We build 1,500 router spindles a year, and each motor needs a fixed core that guides the flux of a four-pole, three-phase winding fed at 300 to 700 Hz and passes 2.3 N·m of reaction torque to the body around it. The body has a 79.95 mm bore with a shoulder, the datum; the rotor, 49.4 mm across, lies from 0 to 90 mm behind it with a 0.3 mm air gap and a peak of 0.55 T, and outside the coils' 54 mm bore the next part stands at 115 mm, with 18 mm of that needed by the coil ends. The winding has 24 single-layer coil sides, each of 22 conductors made of three 0.53 mm wires, lying in 0.25 mm insulating film.

At up to 700 Hz, solid iron would overheat from eddy currents, so the core is a stack of 0.35 mm sheets in M270-35A. It takes 90 / 0.35 = 257 sheets, or about 386,000 a year, which pays for a stamping die. The stack is bonded, then its outside and bore are ground true to each other to keep the air gap even. The 80 mm outside is 0.05 mm larger than the body's bore, so the body grips it.

The teeth are 3 mm wide behind their lips and carry 0.55 × 6.5 / 3 = 1.2 T. The 5.5 mm ring behind the slots carries 0.55 × 25 / (2 × 5.5) = 1.25 T. Neither saturates. Each slot is 8.5 mm deep, and its 14.6 mm² of copper fills about 36%, which leaves room for film and for inserting the coils. The 2 mm mouths leave lips that hold the winding in. Slot floors have 1.5 mm corners, so the film needs no sharp fold.

The part in FreeCAD (millimetres):

```python
"""Stator core."""

from math import cos, radians, tan

import FreeCAD as App
import Part
from FreeCAD import Vector

CORE_L = 90
STATOR_D = 80
STATOR_BORE = 50
SLOTS, TOOTH_W, SLOT_MOUTH, SLOT_TOP_R, SLOT_FLOOR_R, SLOT_ROUND = 24, 3, 2, 26, 34.5, 1.5


def slot_half_width(r, inset=0):
    """Half the width of a stator slot between parallel teeth."""
    half_pitch = radians(180 / SLOTS)
    return r * tan(half_pitch) - (TOOTH_W / 2 + inset) / cos(half_pitch)


def slot_corners(inset, *radii):
    flank = [(r, slot_half_width(r, inset)) for r in radii]
    return [(r, -y) for r, y in flank] + flank[::-1]


def slot(inset=0, top=SLOT_TOP_R):
    """A stator slot, with its flanks and floor moved in by inset."""
    floor = SLOT_FLOOR_R - inset
    points = [Vector(x, y, 0) for x, y in slot_corners(inset, top, floor)]
    room = Part.Face(Part.makePolygon(points + points[:1])).extrude(Vector(0, 0, CORE_L))
    corners = [
        e for e in room.Edges
        if e.CenterOfMass.x > floor - 0.01 and abs(e.CenterOfMass.z - CORE_L / 2) < 0.01
    ]
    return room.makeFillet(SLOT_ROUND - inset, corners)


stock = 0

mouth = Part.makeBox(
    2 * SLOT_MOUTH, SLOT_MOUTH, CORE_L,
    Vector(STATOR_BORE / 2 - SLOT_MOUTH, -SLOT_MOUTH / 2, 0),
)
room = slot().fuse(mouth).removeSplitter()

core = Part.makeCylinder(STATOR_D / 2 + stock, CORE_L)
core = core.cut(Part.makeCylinder(STATOR_BORE / 2 - stock, CORE_L))
core = core.cut([room.rotated(Vector(0, 0, 0), Vector(0, 0, 1), i * 360 / SLOTS) for i in range(SLOTS)])

result = core
Part.show(result)
```
